Each of the two wrist motors in our robot's forearm drives a toothed belt, and needs a carrier that lets a fitter tension the belt and then lock the motor. That makes 400 carriers a year.

The datum is the motor axis, with x along the forearm. The motor hangs behind the carrier: 80 mm square, 3 kg, with a 70 mm pilot 3 mm high and four screw holes for M5 on a 90 mm circle, on the diagonals. The carrier lies on a milled land of 162 × 96 mm round a 108 × 86 mm window, both centred at x −9. The land has four M6 threads, at x −9 ± 64 and y ± 30. The belt runs 10° off x and needs about 6 mm of adjustment. It pulls with some 160 N at peak, besides its tension. The pulley begins 11 mm in front of the motor's face.

The carrier is a flat plate that slides on the land. Four slots, 6.6 mm wide, give the M6 screws 6 mm of travel along x. As the belt is only 10° off, nearly all of that tightens it.

It is S235, 6 mm thick. This gives the motor's M5 screws 6 mm of thread in the plate itself, so no nuts are needed behind the pulley, and it leaves 5 mm to the pulley.

The outline is 152 × 92 mm, centred like the land at x −9. It can move 3 mm either way and still lie fully on the land, and it overlaps the window on every side. The 70.4 mm bore locates the motor's pilot with little play.

Laser cutting makes outline, slots and bore in one pass, and the threads are tapped afterwards. Zinc keeps rust off the sliding face, where paint would scrape away.

The model, in build123d:

```python
"""Motor plate."""

import math
from typing import NamedTuple
from build123d import *

X, Y, Z = Vector(1, 0, 0), Vector(0, 1, 0), Vector(0, 0, 1)


class Holes(NamedTuple):
    """Equal holes in a face. kind: through, flat (a counterbore), reamed, blind (and reamed), way (blind, as drilled), tapped or tapped through."""
    face: Plane
    spots: list
    d: float
    depth: float
    kind: str = "through"
    fine: float = 0

    @property
    def pitch(self):
        return self.fine or PITCH[self.d]


class Seat(NamedTuple):
    """A machined bore with a lead-in; without depth, a spot face."""
    face: Plane
    d: float
    depth: float = 0
    lead: float = 0.8


class Motor(NamedTuple):
    """A servo motor. ends: where flange, stator, brake and encoder end behind the mounting face."""
    name: str
    frame: float
    pilot: float
    circle: float
    screw: int
    shaft: float
    shaft_length: float
    ends: tuple
    plug: float
    grams: int


def face(x, y, z, normal, along=None):
    return Plane((x, y, z), x_dir=along or (Y if abs(normal.X) > 0.9 else X), z_dir=normal)


def polar(r, angle, about=(0, 0)):
    return about[0] + r * math.cos(math.radians(angle)), about[1] + r * math.sin(math.radians(angle))


def ring(d, count, gap=0):
    return [polar(d / 2, gap / 2 + (k + 0.5) * (360 - gap) / count) for k in range(count)]


def corners(length, width):
    return [(i * length / 2, j * width / 2) for i, j in ((1, 1), (-1, 1), (-1, -1), (1, -1))]


def pair(pitch):
    return [(-pitch / 2, 0), (pitch / 2, 0)]


def oblong(x0, x1, y0, y1, r):
    return [(x0 + r, y0 + r, r), (x1 - r, y0 + r, r), (x1 - r, y1 - r, r), (x0 + r, y1 - r, r)]


def centred(size, r, at=(0, 0)):
    return oblong(at[0] - size[0] / 2, at[0] + size[0] / 2, at[1] - size[1] / 2, at[1] + size[1] / 2, r)


def bolt_circle(on, bolts, depth, kind="through", gap=0):
    d, count, thread = bolts
    return Holes(on, ring(d, count, gap), CLEARANCE[thread] if kind == "through" else thread, depth, kind)


CENTRE = [(0, 0)]
PITCH = {3: 0.5, 4: 0.7, 5: 0.8, 6: 1, 8: 1.25, 10: 1.5, 12: 1.75, 16: 2}
CLEARANCE = {3: 3.4, 4: 4.5, 5: 5.5, 6: 6.6, 8: 9, 10: 11, 12: 13.5, 16: 17.5, 20: 22}
STOCK = 3  # on cast faces that are machined
WRIST_MOTOR = Motor("AC servo motor 80 frame 400 V 750 W 2.4 Nm, 24 V brake, absolute encoder, thermal protector", 80, 70, 90, 5, 19, 35, (10, 95, 132, 160), 14, 3000)
MOTOR_PLATE_SIZE = (152, 92)
MOTOR_PLATE_SHEET = 6
MOTOR_PLATE_SHIFT = -9
MOTOR_PLATE_SPOTS = corners(128, 60)
MOTOR_PLATE_SLOTS = [[(x + MOTOR_PLATE_SHIFT + u, y, CLEARANCE[6] / 2) for u, _ in pair(6)] for x, y in MOTOR_PLATE_SPOTS]
MOTOR_PLATE_BORE = WRIST_MOTOR.pilot + 0.4
MOTOR_PLATE_TAPS = bolt_circle(face(0, 0, 0, -Z), (WRIST_MOTOR.circle, 4, WRIST_MOTOR.screw), MOTOR_PLATE_SHEET, "tapped through")


def chamfered(outline):
    """A turned outline as (radius, height) points, its chamfers cut."""
    points = [Vector(p[0] / 2, p[1]) for p in outline]
    out = []
    for k, (p, given) in enumerate(zip(points, outline)):
        beside = (points[k - 1], points[(k + 1) % len(points)])
        out += [p + (q - p).normalized() * given[2] for q in beside] if len(given) > 2 else [p]
    return [(p.X, p.Y) for p in out]


def polygon(points, on=Plane.XY):
    return on * Face(Wire.make_polygon(points))


def turn(outline, on=Plane.XY, mode=Mode.ADD, arc=360):
    """Revolves a turned outline about the normal of a face."""
    section = polygon(chamfered(outline), Plane(on.origin, x_dir=on.x_dir, z_dir=-on.y_dir))
    revolve(section, Axis(on.origin, on.z_dir), arc, mode=mode)


def wrap(circles, on=Plane.XY, grow=0):
    """The face inside arcs of the circles and the tangents between them, anticlockwise."""
    circles = [(Vector(x, y), r + grow) for x, y, r in circles]
    tangents = []
    for (a, ra), (b, rb) in zip(circles, circles[1:] + circles[:1]):
        outward = (b - a).normalized().rotate(Axis.Z, -math.degrees(math.acos((ra - rb) / (b - a).length)))
        tangents.append((a + outward * ra, b + outward * rb))
    edges = []
    for (p, q), (following, _) in zip(tangents, tangents[1:] + tangents[:1]):
        edges += [Edge.make_line(p, q), Edge.make_tangent_arc(q, q - p, following)]
    return on * Face(Wire(edges))


def prism(circles, on, height, mode=Mode.ADD, grow=0):
    extrude(wrap(circles, on, grow), height, dir=on.z_dir, mode=mode)


def cutter(feature):
    d, depth = feature.d, feature.depth
    if isinstance(feature, Seat):
        mouth = d + 2 * feature.lead
        wall = [(d, STOCK + 2), (d, 0)] if not depth else [(mouth + 1, 0.5), (d, -feature.lead), (d, -depth)] if feature.lead else [(d, 0.5), (d, -depth)]
    elif feature.kind == "tapped":
        core, drilled = d - feature.pitch, depth + 2 * feature.pitch
        wall = [(d, 0.5), (d, -depth), (core, -depth), (core, -drilled)] + [(0, -drilled - 0.3 * core)] * (core <= 25)
    elif feature.kind in ("blind", "way"):
        wall = [(d, 0.5), (d, -depth), (0, -depth - (0.3 if feature.kind == "way" else 0.29) * d)]
    else:
        wall = [(d, 0.5), (d, -depth - 0.5 * (feature.kind != "flat"))]
    with BuildPart() as tool:
        turn([(0, wall[0][1]), *wall] + [(0, wall[-1][1])] * bool(wall[-1][0]))
    return tool.part


def machine(*features):
    """Cuts seats and holes."""
    tools = [(feature, cutter(feature)) for feature in features]
    add([feature.face.location * Pos(x, y) * tool for feature, tool in tools for x, y in getattr(feature, "spots", CENTRE)], mode=Mode.SUBTRACT)


def through(spots, d, thickness):
    return Holes(Plane.XY.offset(thickness), spots, d, thickness)


with BuildPart() as carrier:
    prism(centred(MOTOR_PLATE_SIZE, 12, (MOTOR_PLATE_SHIFT, 0)), Plane.XY, MOTOR_PLATE_SHEET)
    for slot in MOTOR_PLATE_SLOTS:  # to tension the belt
        prism(slot, Plane.XY, MOTOR_PLATE_SHEET, Mode.SUBTRACT)
    machine(through(CENTRE, MOTOR_PLATE_BORE, MOTOR_PLATE_SHEET), MOTOR_PLATE_TAPS)

result = carrier.part
```
